Adapter between a robot's tool flange and the holder of a pneumatic sand rammer.

Flange, datum on its face and axis: a 100 mm H7 recess, 8 mm deep; eleven M12 threads on a 160 mm circle at 30° steps; and at 0°, in the twelfth place, a 12 mm diamond pin that stands out 15 mm and has its play along the radius. The flange is 200 mm across.

Holder: two upright plates, 15 mm thick and 50 mm apart, parallel to the 0° line and symmetrical about it. Each has two M8 threads in its lower edge, at 30 mm either side of the axis and in the middle of its thickness. They are joined to your part on the bench. The whole tool must then come off the robot without being taken apart.

The rammer strikes with about 230 N, many times a second. The tool weighs 6 kg in all. Sand gets everywhere. 1,500 a year.

The loads are light, so weight and access to the screws decide. The plate is 6061-T6, turned to 190 mm across and 22 mm thick, then drilled and painted. The spigot, the reamed hole, the joint faces and the screw seats are masked: 0.05 mm of paint would add 0.1 mm to the spigot, which has as little as 0.04 mm of room.

A spigot of 99.96 mm, 5 mm long, centres it in the flange's recess without touching the floor. A reamed 12 mm hole fits over the pin and sets the angle.

Two sets of screws work from opposite sides. The holder's four M8 come from behind, with their heads sunk in 15 mm pockets that leave 9 mm of metal. The flange then covers them, and they can't shake out into the sand. The pockets cut into the spigot's rim at four places, and enough of it remains to centre the plate.

Six M12 come from the front, at 60°, 90° and 120° and opposite, where the upright plates leave room for a key. Their heads sit in 20 mm counterbores over 10 mm of metal. A 94 mm recess behind and a 30 mm centre hole save weight.

The part in CadQuery (millimetres):

```python
"""Tool plate."""

import math
import cadquery as cq

EDGE = 0.5  # lead-in chamfer
FIT = 0.04  # clearance of a pilot, off the shaft
CLEAR = {3: 3.4, 4: 4.5, 5: 5.5, 6: 6.6, 8: 9, 10: 11, 12: 13.5, 16: 17.5, 20: 22, 24: 30}


def polar(radius, angle, at=(0, 0)):
    return at[0] + radius * math.cos(math.radians(angle)), at[1] + radius * math.sin(math.radians(angle))


def ring(circle, count, start=0.0, at=(0, 0)):
    return [polar(circle / 2, start + 360 * k / count, at) for k in range(count)]


def grid(xs, ys):
    return [(x, y) for x in xs for y in ys]


FLANGE_DOWEL, *FLANGE_THREADS = ring(160, 12)
TOOL_PLATE_T, TOOL_SCREWS = 22, FLANGE_THREADS[1:4] + FLANGE_THREADS[7:10]
RAMMER_SIDE = 50
CHEEK_T = 15
CHEEK_SCREWS = grid((-30, 30), (-(RAMMER_SIDE + CHEEK_T) / 2, (RAMMER_SIDE + CHEEK_T) / 2))


def make_tool_plate():
    pilot, rim, recess, bore = (100 - FIT) / 2, 190 / 2, 94 / 2, 30 / 2
    profile = [
        (pilot - EDGE, -5),
        (pilot, -5 + EDGE),
        (pilot, 0),
        (rim - EDGE, 0),
        (rim, EDGE),
        (rim, TOOL_PLATE_T - EDGE),
        (rim - EDGE, TOOL_PLATE_T),
        (bore + EDGE, TOOL_PLATE_T),
        (bore, TOOL_PLATE_T - EDGE),
        (bore, 4 + EDGE),
        (bore + EDGE, 4),
        (recess, 4),
        (recess, -5 + EDGE),
        (recess + EDGE, -5),
    ]
    top = cq.Workplane("XY", origin=(0, 0, TOOL_PLATE_T))
    bottom = cq.Workplane("XY", origin=(0, 0, -5))

    plate = cq.Workplane("XZ").polyline(profile).close().revolve(360, (0, 0), (0, 1))
    # screw holes and their seats
    plate = plate.copyWorkplane(top).pushPoints(TOOL_SCREWS).cboreHole(CLEAR[12], 20, TOOL_PLATE_T - 10)
    # dowel hole
    plate = plate.copyWorkplane(top).pushPoints([FLANGE_DOWEL]).hole(12)
    # cheek holes, with screw seats from below
    plate = plate.copyWorkplane(top).pushPoints(CHEEK_SCREWS).hole(CLEAR[8])
    seats = bottom.pushPoints(CHEEK_SCREWS).circle(15 / 2).extrude(13 + 5)
    return plate.cut(seats)


result = make_tool_plate()
```
